Under a router table, a carriage holding the router slides up and down on upright posts, which also hang the frame's lower ring from the table.

- Span 94 mm between the floors of two seats, each 10.0 mm in bore and 2 mm deep.
- Run in oiled bronze bushes of 10 H7 bore, in pairs with centres 13 mm apart; slide freely without visible rock.
- Accept an M5 screw on the axis at each end, reaching 8.2 mm in at the top and 9 mm at the bottom.
- Withstand 33 N sideways at each bush of a pair, in opposite directions.
- Dry workshop with wood dust; no paint or plating that could wear off in the bushes.
- Four per table, 6,000 a year.

Stainless 303 bar suits a bare sliding surface in a workshop and cuts well at the two tapped ends. It is turned, tapped and then ground to 9.94 mm, which leaves 0.06 mm in a nominal 10 mm bush and lets the post enter its seats.

The side forces make a couple of 33 × 13 = 429 N mm. On a section modulus of 96 mm³ that is about 4.5 MPa, so strength doesn't set the diameter; the bushes do.

Each end is threaded 12 mm deep in a hole drilled 16 mm deep, so neither screw bottoms. About 2.5 mm of wall remains round the thread. The length is 94 mm with square faces, because the ends set the distance between table and ring. Chamfers of 0.4 mm lead the post into bushes and seats.

The part in CadQuery (millimetres):

```python
"""Post."""

import cadquery as cq

EDGE = 0.4  # edge break
PLAY = 0.06
TAP_DRILL = {4: 3.3, 5: 4.2, 10: 8.5}
TABLE_T = 6
LIFT_T = 8
RING_Z = -104
POST_D, POST_SEAT = 10, 2  # each post stands in bored seats in ring and table
POST_Z = RING_Z + LIFT_T - POST_SEAT
POST_L = POST_SEAT - TABLE_T - POST_Z
POST_THREAD, POST_TAP, POST_DRILL = 5, 12, 16

post = (
    cq.Workplane("XY")
    .circle((POST_D - PLAY) / 2)
    .extrude(POST_L)
    .faces("<Z or >Z")
    .edges()
    .chamfer(EDGE)
)
for end in (">Z", "<Z"):
    post = post.faces(end).workplane().hole(POST_THREAD, POST_TAP)
    post = post.faces(end).workplane().hole(TAP_DRILL[POST_THREAD], POST_DRILL)

result = post
```
